A 186 W two-pole induction motor needs the magnetic body of its rotor.

- It turns inside a stator of 70 mm bore, 50 mm long, with 24 slots. Runout and bearing play together may take 0.2 mm of the radial gap.
- It sits on a shaft seat of 22.04 mm and passes on 1.3 N m without a key.
- An aluminium cage is die-cast through it under pressure. The conductors need at least 800 mm² in total. They join end rings of 28 mm bore and 68.5 mm outside diameter.
- Torque must be even enough to start from any position.
- Speed is 3,450 rpm in warm air; yearly need is 3,000.

Alternating flux calls for thin sheets, so the core is stamped from electrical steel M400-50A and stacked to 50 mm, matching the stator.

The outside is 69.3 mm, a gap of 0.35 mm per side: the 0.2 mm allowed for runout and play still leaves 0.15 mm. It is ground to size after the cage is cast. The 22 mm bore is 0.04 mm smaller than the shaft, for a shrink fit.

Eighteen pear-shaped openings of about 50 mm² give 890 mm² of conductor. They narrow from 6 to 3.8 mm toward the shaft, which keeps the steel between them near 4.6 mm all the way. A closed bridge of 1.15 mm outside each one holds the molten metal in.

Each opening twists by 15° over the length, exactly one stator slot, so no bar faces a slot mouth along its whole length at once.

CAD program (CadQuery, mm):

```python
"""Rotor core."""

import math
import cadquery as cq

CORE_L = 50
STATOR_BORE = 70
AIR_GAP = 0.35
ROTOR_D = STATOR_BORE - 2 * AIR_GAP
ROTOR_BORE = 22
BARS, BAR_ENDS, SKEW = 18, [(30.5, 6), (24.5, 3.8)], 15  # radius and width of a bar's round ends; bars and rings are sized for die-casting alloy


def polar(radius, angle):
    return radius * math.cos(math.radians(angle)), radius * math.sin(math.radians(angle))


def pear(*ends):
    """Two round ends (x, diameter), the outer first, joined by their tangents."""
    (far, wide), (near, narrow) = ends
    angle = 90 + math.degrees(math.asin((wide - narrow) / 2 / (far - near)))
    (ax, ay), (bx, by) = [(x + polar(d / 2, angle)[0], polar(d / 2, angle)[1]) for x, d in ends]
    return (
        cq.Workplane("XY")
        .moveTo(ax, ay)
        .threePointArc((far + wide / 2, 0), (ax, -ay))
        .lineTo(bx, -by)
        .threePointArc((near - narrow / 2, 0), (bx, by))
        .close()
    )


def rotor_bars():
    """The cage's bars, skewed by one stator slot."""
    bar = pear(*BAR_ENDS).twistExtrude(CORE_L, SKEW)
    return [bar.rotate((0, 0, 0), (0, 0, 1), k * 360 / BARS) for k in range(BARS)]


result = cq.Workplane("XY").circle(ROTOR_D / 2).circle(ROTOR_BORE / 2).extrude(CORE_L)
for bar in rotor_bars():
    result = result.cut(bar)
```
